Design the plate that joins wheels, lower frame and leg in a mobile robot's base. Indoors, 20 a year. Datum: base centre; underside 228 mm above the floor.

- Centre, above: welded tube, 220 outside, 1,000 N m tilting. The turntable's drive, 130 across, hangs in it and down through the plate, with its cables.
- Wheel units at (±250, ±265): 1,550 N each on a 104 x 149 face; 8 mm pins at x ±42, 24 outward and 46 inward; 48 mm square motor 67.5 inward, put in from below, 54 across its two sockets in x; cable on the axis.
- Frame walls below: outer faces x ±157; M5 at x ±127, y ±135 and ±315.
- Corner posts, above: M6 at (±361, ±401).
- Scanners, 84 across, at ±(305, −353); M4 lugs at radius 51, 55° and 175° in front, 235° and 355° behind.
- Deck posts, M5: (±348, ±312), (±348, ±104), (±267, ±393), (±89, ±393).
- M4 lugs ±44 from (−45, −340) and (260, 0).
- Circuit board at (0, −235): M4 at x 0, ±104, y ±49.
- Cable drops: (0, −140), ±(60, −325).
- Skirts' inner faces: ±387, ±427.

Everything meets in one plane, so a single flat plate does the job. I choose 8 mm S235: the leg's tube can be welded straight to it, and a laser cuts every opening in one setting.

The hardest-worked strip runs from a wheel to the frame wall's screws. The lever is 250 − 127 = 123 mm. If only the 149 mm over the wheel unit works, the stress is 6 × 1,550 × 123 / (149 × 8²) = 120 MPa, against a yield of 235.

The plate is 762 x 842 mm, which leaves 6 mm to the skirts. Each motor gets a window with 8 mm corners, 58 mm along x and 54 mm along y, and each wheel cable a 30 mm hole. A 54 mm square would clear the motor's body by 3 mm a side, but its sockets, 54 mm across, by nothing, so they would jam on the way up. The 58 mm give the sockets 2 mm a side. The tube opens into a 180 mm hole. Pin holes are 8.2 mm, so the pins can slide.

Threads for posts, boxes and scanners are tapped through the plate, which saves loose nuts. The corner screws are countersunk from below. There is also a 145 x 240 mm opening on the right.

The model, in CadQuery:

```python
"""Main plate."""

import math
import cadquery as cq

BASE_W, BASE_L, CORNER_R = 780, 860, 35
UPPER_Z = 228
DECK_SIDE, DECK_END = (348, 312), (267, 393)  # outermost screws of the rows along a side and along an end
MAIN_T = 8
PLATE_INSET = 9
MAIN_Z = UPPER_Z + MAIN_T  # top of the main plate
TUNNEL_X = 152
TUNNEL_FLANGE = 40
PEDESTAL_D = 220
SCANNER_AT = (305, -353)
SCANNER_D = 84
WHEEL_AT = (250, 265)
STEER_MODULE = 1.5
STEER_TEETH = 72
PINION_TEETH = 18
STEER_CENTRES = STEER_MODULE * (STEER_TEETH + PINION_TEETH) / 2
M4_TAP = 4
M5_CLEAR = 5.5
M6_CLEAR, M6_CONE = 6.6, 13.44


def polar(r, angle):
    return r * math.cos(math.radians(angle)), r * math.sin(math.radians(angle))


SIGNS = [(1, 1), (-1, 1), (-1, -1), (1, -1)]
CORNER = (BASE_W / 2 - CORNER_R, BASE_L / 2 - CORNER_R)
POST_SCREW = 6  # the post's screw stands this far out from the centre of the corner, each way
POST_SPOTS = [(sx * (CORNER[0] + POST_SCREW), sy * (CORNER[1] + POST_SCREW)) for sx, sy in SIGNS]
DECK_SPOTS = [(sx * x, sy * y) for sx, sy in SIGNS for x, y in (DECK_SIDE, (DECK_SIDE[0], DECK_SIDE[1] / 3), DECK_END, (DECK_END[0] / 3, DECK_END[1]))]
DECK_POST_D = 5
TUNNEL_STATIONS = (-315, -135, 135, 315)
TUNNEL_SPOTS = [(s * (TUNNEL_X - TUNNEL_FLANGE + 15), y) for s in (1, -1) for y in TUNNEL_STATIONS]
STEER_HANG = [(sx * 42, y) for sx in (1, -1) for y in (-24, 46)]
HANG_HOLE = 8 + 0.2
SCANNER_SPOTS = [(s * (SCANNER_AT[0] + x), s * (SCANNER_AT[1] + y)) for s in (1, -1) for x, y in (polar(SCANNER_D / 2 + 9, a) for a in (55, 175))]
POWER_BOARD_AT = (0, -235)
BOARD_POST_D = 4
POWER_BOARD_HOLES = [(x, y) for x in (-104, 0, 104) for y in (-49, 49)]
CONTACTOR_AT = (-45, -340)
SAFETY_AT = (260, 0)
FOOT_LUGS = [(at[0] + x, at[1]) for at in (CONTACTOR_AT, SAFETY_AT) for x in (-44, 44)]
CABLE_HOLES = [((0, -140), 44), ((60, -325), 44), ((-60, 325), 44)]


def at_wheels(points):
    """Points of a wheel's frame, whose y axis points to the middle of the base, at all four wheels."""
    return [(sx * WHEEL_AT[0] + x, sy * (WHEEL_AT[1] - y)) for sx, sy in SIGNS for x, y in points]


base = cq.Workplane("XY", origin=(0, 0, UPPER_Z))

# Room for the steering motor, wider along x for its sockets
steer_openings = base.pushPoints(at_wheels([(0, STEER_CENTRES)])).rect(58, 54).extrude(MAIN_T).edges("|Z").fillet(8)
side_opening = base.center(-252.5, 0).rect(145, 240).extrude(MAIN_T).edges("|Z").fillet(25)

plate = (
    base.rect(BASE_W - 2 * PLATE_INSET, BASE_L - 2 * PLATE_INSET)
    .extrude(MAIN_T)
    .edges("|Z")
    .fillet(CORNER_R - PLATE_INSET)
    .cut(steer_openings)
    .cut(side_opening)
)

plate = (
    plate.faces(">Z")
    .workplane(origin=(0, 0, MAIN_Z))
    .pushPoints([(0, 0)])
    .hole(PEDESTAL_D - 40)
    .pushPoints(at_wheels([(0, 0)]))  # the way of the wheel's cable
    .hole(30)
    .pushPoints([(s * SCANNER_AT[0], s * SCANNER_AT[1]) for s in (1, -1)])
    .hole(SCANNER_D + 2)
    .pushPoints(TUNNEL_SPOTS)
    .hole(M5_CLEAR)
    .pushPoints(at_wheels(STEER_HANG))
    .hole(HANG_HOLE)
    .pushPoints(SCANNER_SPOTS + FOOT_LUGS)
    .hole(M4_TAP)
    .pushPoints(DECK_SPOTS)
    .hole(DECK_POST_D)
    .pushPoints([(POWER_BOARD_AT[0] + x, POWER_BOARD_AT[1] + y) for x, y in POWER_BOARD_HOLES])
    .hole(BOARD_POST_D)
)
for p, d in CABLE_HOLES:
    plate = plate.pushPoints([p]).hole(d)

# the posts' flush screws come from below
plate = plate.faces("<Z").workplane(origin=(0, 0, UPPER_Z)).pushPoints(POST_SPOTS).cskHole(M6_CLEAR, M6_CONE, 90)

result = plate
```
